- Closes the rear housing of a servo motor and carries the angle sensor's stator on the shaft's axis. 4,000 a year, under a cover, in warm air.
- Datum: seam with the rear housing, rearward positive; angles seen from the rear.
- Rear housing: bore 62 H7, 7 deep; M3 threads at radius 37.5 on the diagonals; 2.5 mm dowel at radius 37.5, 234°.
- Resolver stator: 37 mm across, from −19 to −3, turned by hand for setting, then clamped from behind by a ring with M3 screws at radius 22, at 0, 120 and 240°. Its winding, up to 33 across, must stay free.
- Brake ends at −26.3.
- Three sockets latch in a panel 2.8 thick, in windows 5 mm wide at radius 23.5: 16 long at 60°, 12.5 at 318°, 10.5 at 282°.
- Cover: lip 53.7 mm across, gasket 55 to 61.5, M3 screws at radius 36.5, at 35° and every 90°. Earth screw M3 at radius 36.5, 55°.

The resolver has to sit deep, just behind the brake, while plugs and cover are reached from the back. That gives a stepped shell: a 5 mm rim, a 54 mm dish and a 37 mm cup. With so many bosses and steps at 4,000 a year I die cast it in A380 and turn the seats and joint faces.

A 62 h6 spigot centres it. The cup's floor keeps a ledge about 2 mm wide under the stator's rim and is open inside 33 mm for the winding. The dish floor lies at −3.2, so the stator stands 0.2 proud and the clamp ring presses on it first. Between dish floor and front face remain the 2.8 mm that the sockets latch on.

The threads for the clamp screws run 8 mm deep, far more than that floor offers, so three bosses run forward beside the cup. The threads for cover and earth lie in the solid rim, outside the gasket.

CAD program (FreeCAD, mm):

```python
"""End shield."""

import math
import FreeCAD as App
import Part
from FreeCAD import Vector

LEAD_IN = 0.5
EDGE = 0.3
SPIGOT_PLAY = 0.01
CLAMP_GAP = 0.2  # by which the resolver's stator stands proud of the dish floor
M3_CLEAR = 3.4
M3_CORE = 2.5
DIAGONALS = (45, 135, 225, 315)
THIRDS = (0, 120, 240)
DOWEL_CLEAR = 2.6
REAR_Z = 175
DIE_STOCK = 0.6
DIE_FILLET = 0.8
SHIELD_PILOT_D, SHIELD_PILOT_L = 62, 6
RIM_SCREW_R = 37.5
RIM_DOWEL_ANGLE = 234
BRAKE_PAD_D = 7
RESOLVER_Z = 156
RESOLVER_D = 37
RESOLVER_L = 16
RESOLVER_END_Z = RESOLVER_Z + RESOLVER_L
CLAMP_R, CLAMP_BOSS_H, CLAMP_THREAD = 22, 8, 8
SHIELD_T, SHIELD_SIDE, SHIELD_RIM_D, DISH_D, CUP_D, CUP_LIP_D, CUP_FLOOR_T = 5, 69, 82, 54, 40.8, 33, 2.5
SHIELD_WINDOW_R, SHIELD_WINDOW_W, SHIELD_WINDOW_CORNER = 23.5, 5, 2
COVER_SCREW_R, COVER_SCREW_ANGLES = 36.5, [a - 10 for a in DIAGONALS]  # these holes, and the earth's, go through and end on the rear housing's solid rim
EARTH_R = 36.5
EARTH_ANGLE = 55
PHASE_SOCKET = dict(angle=60, length=12)
BRAKE_SOCKET = dict(angle=318, length=8.5)
PTC_SOCKET = dict(angle=282, length=6.5)
SHIELD_SOCKETS = (PHASE_SOCKET, BRAKE_SOCKET, PTC_SOCKET)

Z_AXIS = Vector(0, 0, 1)


def tan(degrees):
    return math.tan(math.radians(degrees))


def polar(r, degrees, z=0):
    return Vector(r * math.cos(math.radians(degrees)), r * math.sin(math.radians(degrees)), z)


def on_circle(r, angles, z=0):
    return [polar(r, a, z) for a in angles]


def turned(*points):
    """A round piece, from the (diameter, z) corners of half its section."""
    corners = [Vector(d / 2, 0, z) for d, z in points]
    section = Part.Face(Part.makePolygon(corners + corners[:1]))
    return section.revolve(Vector(0, 0, 0), Z_AXIS, 360)


def rim_section(side, d, z):
    """The outline of a square whose corners lie on a circle."""
    half, r = side / 2, d / 2
    end = math.sqrt(r**2 - half**2)
    edges = []
    for angle in (0, 90, 180, 270):
        turn = App.Rotation(Z_AXIS, angle)
        a, b, c, e = [turn.multVec(p) for p in (Vector(half, -end, z), Vector(half, end, z), polar(r, 45, z), Vector(end, half, z))]
        edges += [Part.LineSegment(a, b).toShape(), Part.Arc(b, c, e).toShape()]
    return Part.Wire(edges)


def blind_tap(d, core, thread):
    """A blind tapped hole, down from z = 0; the drill goes two pitches deeper."""
    depth = thread + 2 * (d - core)
    return turned((0, 0), (d, 0), (d, -thread), (core, -thread), (core, -depth), (0, -depth - core / 2 / tan(70)))


DISH_FLOOR = RESOLVER_END_Z - CLAMP_GAP - REAR_Z
CUP_FLOOR = RESOLVER_Z - REAR_Z
CUP_TIP = CUP_FLOOR - CUP_FLOOR_T

SHIELD_SPIGOT = [(SHIELD_PILOT_D - SPIGOT_PLAY - 2 * LEAD_IN, -SHIELD_PILOT_L), (SHIELD_PILOT_D - SPIGOT_PLAY, LEAD_IN - SHIELD_PILOT_L), (SHIELD_PILOT_D - SPIGOT_PLAY, 0)]
SHIELD_BORES = [(DISH_D + 2 * LEAD_IN, SHIELD_T), (DISH_D, SHIELD_T - LEAD_IN), (DISH_D, DISH_FLOOR), (RESOLVER_D + 2 * EDGE, DISH_FLOOR), (RESOLVER_D, DISH_FLOOR - EDGE), (RESOLVER_D, CUP_FLOOR)]


def shield_body():
    # The rim's draft starts at the back of the casting, DIE_STOCK above the finished face
    sections = []
    for z in (SHIELD_T, 0):
        draft = 2 * (SHIELD_T + DIE_STOCK - z) * tan(2)
        sections.append(rim_section(SHIELD_SIDE - draft, SHIELD_RIM_D - draft, z))
    rim = Part.makeLoft(sections, True, True)

    spigot = turned((0, -SHIELD_PILOT_L), *SHIELD_SPIGOT, (0, 0))

    cup_r, cup_h = (CUP_D + 1) / 2, -SHIELD_PILOT_L - CUP_TIP
    cup = Part.makeCone(cup_r - cup_h * tan(1.5), cup_r, cup_h, Vector(0, 0, CUP_TIP))

    bosses = []
    for angle in THIRDS:
        boss_r = BRAKE_PAD_D / 2
        boss = Part.makeCone(boss_r - CLAMP_BOSS_H * tan(3), boss_r, CLAMP_BOSS_H, Vector(-CLAMP_R, 0, -SHIELD_PILOT_L - CLAMP_BOSS_H))
        boss.rotate(Vector(0, 0, 0), Z_AXIS, angle + 180)
        bosses.append(boss)

    body = rim.multiFuse([spigot, cup] + bosses).removeSplitter()

    # The edges where the cup and its bosses stand on the spigot's face
    inside_corners = [e for e in body.Edges if abs(e.CenterOfMass.z + SHIELD_PILOT_L) < 0.01 and e.BoundBox.XLength < CUP_D + 2]
    return body.makeFillet(DIE_FILLET, inside_corners)


def window_length(socket):
    return socket["length"] + 2 * SHIELD_WINDOW_CORNER


def window(socket):
    length, depth = window_length(socket), SHIELD_PILOT_L + DISH_FLOOR + DIE_FILLET
    box = Part.makeBox(SHIELD_WINDOW_W, length, depth, Vector(SHIELD_WINDOW_R - SHIELD_WINDOW_W / 2, -length / 2, DISH_FLOOR - depth))
    uprights = [e for e in box.Edges if e.BoundBox.ZLength > depth / 2]
    box = box.makeFillet(SHIELD_WINDOW_CORNER, uprights)
    box.rotate(Vector(0, 0, 0), Z_AXIS, socket["angle"])
    return box


def through_hole(d, place):
    return Part.makeCylinder(d / 2, SHIELD_T + 2, place + Vector(0, 0, -1))


shield = shield_body()
shield = shield.cut(turned((0, SHIELD_T), *SHIELD_BORES, (0, CUP_FLOOR)))
shield = shield.cut(Part.makeCone(CUP_LIP_D / 2, (CUP_LIP_D + 0.4) / 2, CUP_FLOOR_T + DIE_STOCK, Vector(0, 0, CUP_TIP)))

cutters = [window(socket) for socket in SHIELD_SOCKETS]
cutters += [through_hole(M3_CLEAR, p) for p in on_circle(RIM_SCREW_R, DIAGONALS)]
cutters.append(through_hole(DOWEL_CLEAR, polar(RIM_SCREW_R, RIM_DOWEL_ANGLE)))
cutters += [through_hole(3, p) for p in on_circle(COVER_SCREW_R, COVER_SCREW_ANGLES) + [polar(EARTH_R, EARTH_ANGLE)]]  # M3
cutters += [blind_tap(3, M3_CORE, CLAMP_THREAD).translated(p) for p in on_circle(CLAMP_R, THIRDS, DISH_FLOOR)]
for cutter in cutters:
    shield = shield.cut(cutter)

result = shield.removeSplitter()
Part.show(result)
```
